- Ten wires pass down from a drone's shell to its lamp. This part stops water at their opening and keeps them off a sheet metal edge.
- Opening: 15 × 4 mm with 1 mm corners. From below it passes a 0.91 mm aluminium sheet, then runs on at the same size for 9.7 mm in a plastic duct.
- Wires: 0.8 mm across, in one row at a pitch of 1.27 mm, centred in the opening.
- The lamp's board lies 0.4 mm under the sheet, so nothing may stand out below.
- The sheet gets warm, up to about 80 °C.
- 5,000 a year.

A soft plug, larger than its opening, seals without adhesive. It measures 15.5 × 4.5 mm, so it is squeezed by 0.25 mm on every side. Silicone stands the sheet's heat and stays soft.

It is 3 mm high when free. Silicone keeps its volume, so squeezed round its wires it grows to about 3.6 mm. Pressed in until it is flush with the sheet's lower face, it fills the 0.91 mm of metal and reaches 2.7 mm into the duct, so it also seals the joint between the two and covers the metal's edge where the wires pass.

Ten holes of 0.7 mm hold the 0.8 mm wires, each with a slight grip. At a pitch of 1.27 mm there is 0.57 mm of silicone between holes, which the mould can fill round its ten pins. The plug is a plain prism, so it is pressed in a simple shut mould.

CAD program (FreeCAD, mm):

```python
"""Lamp grommet. Stops the lamp cable's way across the joint of plastic duct and aluminium sheet, and keeps the wires off the sheet's edge."""

import FreeCAD as App
import Part
from FreeCAD import Vector

RIBBON_WIRE_D = 0.8
LAMP_PINS = 10
LAMP_WINDOW = (15, 4)
LAMP_WIRE_PITCH = 1.27
LAMP_GROMMET_H = 3
LAMP_GROMMET_GRIP = 0.25

length, width = (size + 2 * LAMP_GROMMET_GRIP for size in LAMP_WINDOW)
grommet = Part.makeBox(length, width, LAMP_GROMMET_H, Vector(-length / 2, -width / 2, 0))
corners = [e for e in grommet.Edges if abs(e.CenterOfMass.z - LAMP_GROMMET_H / 2) < 1e-6]
grommet = grommet.makeFillet(1 + LAMP_GROMMET_GRIP, corners)

wires = [
    Part.makeCylinder(
        RIBBON_WIRE_D / 2 - 0.05,
        LAMP_GROMMET_H + 2,
        Vector((i - (LAMP_PINS - 1) / 2) * LAMP_WIRE_PITCH, 0, -1),
    )
    for i in range(LAMP_PINS)
]
grommet = grommet.cut(wires)

result = grommet
Part.show(result)
```
